Needed at 40,000 a year, two per damper, this is the light one-way disc on top of a valve body: it must lift readily for oil from below and shut against 140 bar from above. The valve's flat seat has two ring-shaped galleries, one from 22.2 to 27.8 mm diameter that the disc closes, and one from 13.2 to 18.8 mm that must stay open to the oil above. It sits on an 8 mm shank in a 32 mm bore, clamped under a spacer 11 mm across and 0.4 mm thick, with a stop washer 24 mm across above that.

Pressure sets the thickness. Over the 2.8 mm gallery, 14 MPa bends a 0.3 mm strip to 0.75 x 14 x 2.8² / 0.3² = 915 MPa. At 0.2 mm it would be 2,060 MPa, too much for spring steel. Thicker strip would open less readily and be stressed more at the same lift.

The disc is 30 mm across, which gives a 1.1 mm sealing land outside the gallery and 1 mm of room to the bore. Its 8.1 mm hole centres on the shank.

Six 3 mm windows on a 16 mm circle stand over the inner gallery. They open 42 mm², and leave 5 mm webs between them and 1 mm to the spacer's edge, where the disc bends. The gallery joins them, so the disc can sit at any angle.

It is blanked from hardened strip and tumbled, as a burr would hold it off its seat. I estimate 1,350 MPa when it is bent against the stop washer, still to be tested.

The model, in OpenSCAD:

```openscad
// Check shim.

$fn = 96;

SHIM_T = 0.3;
CHECK_D = 30;
SHIM_BORE = 8.1;
INNER_PCD = 16;
INNER_PORTS = 6;
WINDOW_D = 3;

linear_extrude(SHIM_T)
    difference() {
        circle(d = CHECK_D);
        circle(d = SHIM_BORE);
        // windows keep the inner ports open
        for (i = [0 : INNER_PORTS - 1])
            rotate(i * 360 / INNER_PORTS)
                translate([INNER_PCD / 2, 0])
                    circle(d = WINDOW_D);
    }
```
